At each end of a welded transformer tank a piece must close the band between the cooling wall and the bolting rim, and stiffen that rim; 1,000 are needed a year. From the upper ends of the cooling fins as datum, the rim plate lies 65 mm higher, and the neighbouring side bars leave 432 mm between their inner faces; the wall's thin sheet laps 15 mm up behind the piece. Cover bolts every 96 mm pull with about 2 kN each, 25 mm outside the wall line, against a gasket 11.5 mm outside it, and people handle the tank by this area before it is painted for outdoor use.

Bolt and gasket forces are 13.5 mm apart, so each bolt can twist the rim with 2,000 x 13.5 = 27 Nm. The strip below has to hold that over a 96 mm pitch. At 8 mm thick it sees 27,000 / (96 x 8² / 6) = 26 MPa; 3 mm sheet would see 188 MPa and let the rim tilt, which a gasket doesn't forgive.

Flat bar of S235, 65 x 8 mm, has the right height as bought, so one saw cut to 432 mm makes the piece. It welds readily to the thin wall and to the rim. There are no holes, which keeps this part of the oil-tight skin whole.

The four edges of the outer face are broken by 0.25 mm for the hands that meet them. That is too little to keep paint from thinning out there, so the lower edge, which no weld covers, gets an extra coat by brush. The inner edges stay square.

The model, in build123d:

```python
"""Short top strip, lying on its inner face and centred on the origin; the fins' upper ends are at y = BAND_H / 2, and the rim is toward -y."""

from build123d import *

EDGE_BREAK = 0.25  # dressed with a flap disc or a brush
TANK_W = 442
BAND_H = 65
PLATE = 5
BAND_T = 8
WALL_Y = TANK_W / 2 - PLATE


def plate(length, width, thickness, holes=()):
    """A rectangle lying on z = 0, with (x, y, d) holes."""
    with BuildPart() as part:
        with BuildSketch():
            Rectangle(length, width)
            for x, y, d in holes:
                with Locations((x, y)):
                    Circle(d / 2, mode=Mode.SUBTRACT)
        extrude(amount=thickness)
    return part.part


length = 2 * WALL_Y

with BuildPart() as part:
    add(plate(length, BAND_H, BAND_T))
    chamfer(part.edges().group_by(Axis.Z)[-1], EDGE_BREAK)

result = part.part
```
